Design the long wall of an oil tray that lies under a bench-top vacuum pump. Heights are from the bench, and distances from the middle of the tray.

- Floor: polypropylene, 6 mm thick, lying on the bench. Its long edge is 146.5 mm from the middle.
- End walls: polypropylene, 305 mm wide, with inner faces 309 mm from the middle. They take their height from this wall.
- Oil: 1 litre stands about 10 mm deep on the floor, round the pump's lower plate (254 x 440 x 6 mm) and its mounts, and must not leak out at the joints.
- Drips: oil can also run off a plate whose top is 62 mm high and whose edge is 127 mm from the middle. It must land in the tray.
- Room: the pump's space ends 175 mm from the middle.
- Two per tray, so 8,000 a year, in rooms at 12 to 40 °C.

This wall must hold a leak and catch what drips from the plate. A litre reaches only 6 + 10 = 16 mm above the bench, and the wall is 105 mm high. The plate's edge lies 146.5 - 127 = 19.5 mm inside it, so oil that runs off falls into the tray.

The length is 618 mm, which fits between the end walls. The thickness of 6 mm brings the outer face to 152.5 mm from the middle, flush with the ends of the 305 mm end walls and well inside the room allowed.

I choose polypropylene sheet because floor and end walls are polypropylene too, and the corners can be welded tight. The wall starts at the bench, beside the floor, so the floor's whole edge meets its face.

A plain rectangle is laser-cut without any tool, and the same piece serves on both sides.

The part in CadQuery (millimetres):

```python
"""Tray side, lying flat: x runs along its height and y along the tray, both from the wall's middle; z = 0 is the outer face."""

import cadquery as cq

TRAY_L = 630
TRAY_H = 105
TRAY_T = 6

result = cq.Workplane("XY").box(
    TRAY_H, TRAY_L - 2 * TRAY_T, TRAY_T, centered=(True, True, False)
)
```
